A tall hollow stem opens a gas valve by moving 0.04 mm. This part keeps it upright without holding it back. Datum: the stem's axis, and the top of the clamp block on which the part stands.

- Stem: 14.0 mm across, plain from 2.7 to 25.5 high. It runs in two rubber rings, 14 inside with a 1.5 cord, and must not touch metal.
- Clamp block: 24 mm square, bore 16.0. A bridge lies in a slot across it, its top 2.5 mm below the datum. The heads of the bridge's two M2 screws, 3.8 across, stand 10 mm either side of the axis and end 0.5 mm below the datum.
- Four M3 screws on an 18.6 mm square pass through this part and the block into the body. They pull an estimated 14 kN together; their heads are 5.5 across and 3 high.
- A circuit board stands 6.2 mm behind the axis, from 5.5 up. Its slot is 26 wide up to 9 and 16 wide above.
- Dry side, cleanroom, 5 to 50 °C.
- Quantity: 3,000 a year.

Steadying a tall stem takes two supports some way apart, and a lift of 0.04 mm leaves no room for stick and slip. The two rubber rings do both: they sit 10 mm apart, and so small a movement only shears the rubber.

Their grooves are 16.5 across and 2 wide. That leaves 1.25 mm for a 1.5 cord, a squeeze of 17%. The lower groove starts at 3.5, just above the point where the stem becomes plain. The bore is 14.2, so metal stays 0.1 mm away.

Spigot, bore and grooves are turned in one chucking from 303 bar, so they share an axis. The spigot, 15.97 across and 1.5 long, centres the part in the clamp block. It ends 1 mm above the bridge and passes the bridge's screw heads by 0.1 mm.

A flange 24 mm square and 5 thick spreads the screws' pull and ends 0.5 mm below the board. Above it the barrel is 19 across. It clears the screw heads by 0.9 mm, and 6.2 mm behind the axis it is only 14.4 wide, inside the 16 mm slot.

CAD program (CadQuery, mm):

```python
"""Guide."""

import cadquery as cq

SLIP = 0.03  # clearance of registers
VALVE_SQUARE, VALVE_R, VALVE_PITCH, VALVE_HOLE = 24, 2, 18.6, 3.2
CLAMP_BORE = 16
GUIDE_D, GUIDE_BORE, GUIDE_H, GUIDE_FLANGE, SPIGOT_L = 19, 14.2, 17.5, 5, 1.5
O_GROOVE_D = 16.5
O_GROOVE_W = 2
O_RING_Z = (4.5, 14.5)


def valve_plate(thickness):
    """The square that clamp block and guide share."""
    return (
        cq.Workplane("XY")
        .box(VALVE_SQUARE, VALVE_SQUARE, thickness, centered=(True, True, False))
        .edges("|Z")
        .fillet(VALVE_R)
        .faces(">Z")
        .workplane(origin=(0, 0, thickness))
        .rarray(VALVE_PITCH, VALVE_PITCH, 2, 2)
        .hole(VALVE_HOLE)
    )


guide = (
    valve_plate(GUIDE_FLANGE)
    .union(cq.Workplane("XY").circle(GUIDE_D / 2).extrude(GUIDE_H))
    .union(cq.Workplane("XY").circle((CLAMP_BORE - SLIP) / 2).extrude(-SPIGOT_L))
    .faces(">Z")
    .workplane(origin=(0, 0, GUIDE_H))
    .hole(GUIDE_BORE)
)
guide = (
    guide.edges("%CIRCLE")
    .filter(lambda e: abs(e.radius() - GUIDE_BORE / 2) < 0.01)
    .chamfer(0.3)
)
for z in O_RING_Z:
    guide = guide.cut(
        cq.Workplane("XY", origin=(0, 0, z - O_GROOVE_W / 2))
        .circle(O_GROOVE_D / 2)
        .extrude(O_GROOVE_W)
    )

result = guide
```
